Design the driven belt pulley on the hollow input shaft of a robot's forearm reducer. Distances run inward from the shaft's free end.
- Shaft Ø28 with a flat 0.5 mm deep over the first 18 mm. Cables pass through it, so its end must stay open.
- Belt HTD 3M, 6 mm wide, centred 4 mm in.
- The motor pulley has 30 teeth and must turn 1.6 times as fast. It has a rim on the side toward the shaft's free end only.
- Screw heads begin 12 mm in, outside radius 27.5. The housing wall is 16 mm in. The reducer enters the housing with the pulley already screwed to its shaft, so the pulley must pass the wall's Ø52 bore.
- Peak torque 1.4 Nm, speed 3,100 rpm.
- The belt goes on slack, together with the motor pulley.
- 300 a year.

The ratio asks for 30 x 1.6 = 48 teeth, which gives a tip diameter of 48 x 3/π - 0.76 = 45.1 mm. Over the Ø28 bore that leaves 7 mm of metal under the tooth grooves. I turn the blank from 6061-T6 and mill the grooves. The belt's pull at peak is only 1.4/0.0229 = 61 N, so aluminium is enough and keeps the fast shaft light.

The toothed face is 8 mm wide for the 6 mm belt. A Ø50 rim, 1 mm thick, stands on the inner side only. It passes the wall's Ø52 bore with 1 mm to spare all round. The motor pulley's rim is on the other side, so the two hold the belt between them.

Behind the rim a Ø38 hub, 6 mm long, carries one M3 set screw that bears on the shaft's flat. The hub ends 15 mm in, 1 mm short of the wall, and its radius of 19 keeps inside the screw heads.

CAD program (FreeCAD, mm):

```python
"""Hollow pulley."""

import math
import FreeCAD as App
import Part
from FreeCAD import Vector

HOLLOW_SHAFT = 28
BELT_PITCH = 3
PITCH_LINE = 0.38
GROOVE_D = 2
GROOVE_DEPTH = 1.25
J4_TEETH = 48
PULLEY_FACE, PULLEY_RIM, PULLEY_HUB = 8, 1, 6


def tip_radius(teeth):
    return teeth * BELT_PITCH / math.pi / 2 - PITCH_LINE


def pulley_profile(teeth, bore, hub):
    """The teeth are centred on z = 0; rim and hub lie toward -z."""
    tip, face = tip_radius(teeth), PULLEY_FACE / 2
    back = -face - PULLEY_RIM
    end = back - PULLEY_HUB
    rim = round(tip + 2)
    chamfer = 0.3
    corners = [
        (bore / 2, end + chamfer), (bore / 2 + chamfer, end),
        (hub / 2 - chamfer, end), (hub / 2, end + chamfer),
        (hub / 2, back), (rim, back),
        (rim, -face), (tip, -face),
        (tip, face), (bore / 2 + chamfer, face), (bore / 2, face - chamfer),
    ]
    points = [Vector(r, 0, z) for r, z in corners]
    return Part.Face(Part.makePolygon(points + points[:1]))


def belt_groove(teeth):
    """A round-bottomed groove on +x, open toward the outside."""
    x = tip_radius(teeth) - GROOVE_DEPTH + GROOVE_D / 2
    r, z = GROOVE_D / 2, -PULLEY_FACE / 2
    a, b = Vector(x, r, z), Vector(x, -r, z)
    arc = Part.Arc(a, Vector(x - r, 0, z), b).toShape()
    sides = Part.makePolygon([b, Vector(x + GROOVE_D, -r, z), Vector(x + GROOVE_D, r, z), a])
    return Part.Face(Part.Wire([arc] + sides.Edges)).extrude(Vector(0, 0, PULLEY_FACE))


def pulley_screw(bore, hub):
    """An M3 hole through one wall of the hub."""
    z = -PULLEY_FACE / 2 - PULLEY_RIM - PULLEY_HUB / 2
    return Part.makeCylinder(3 / 2, (hub - bore) / 2 + 1.5, Vector(bore / 2 - 0.5, 0, z), Vector(1, 0, 0))


J4_PULLEY = (J4_TEETH, HOLLOW_SHAFT, 38)


def make_pulley(teeth, bore, hub):
    pulley = pulley_profile(teeth, bore, hub).revolve(Vector(0, 0, 0), Vector(0, 0, 1), 360)
    groove = belt_groove(teeth)
    grooves = [groove.rotated(Vector(0, 0, 0), Vector(0, 0, 1), k * 360 / teeth) for k in range(teeth)]
    pulley = pulley.cut(grooves).removeSplitter()
    return pulley.cut(pulley_screw(bore, hub))


result = make_pulley(*J4_PULLEY)
Part.show(result)
```
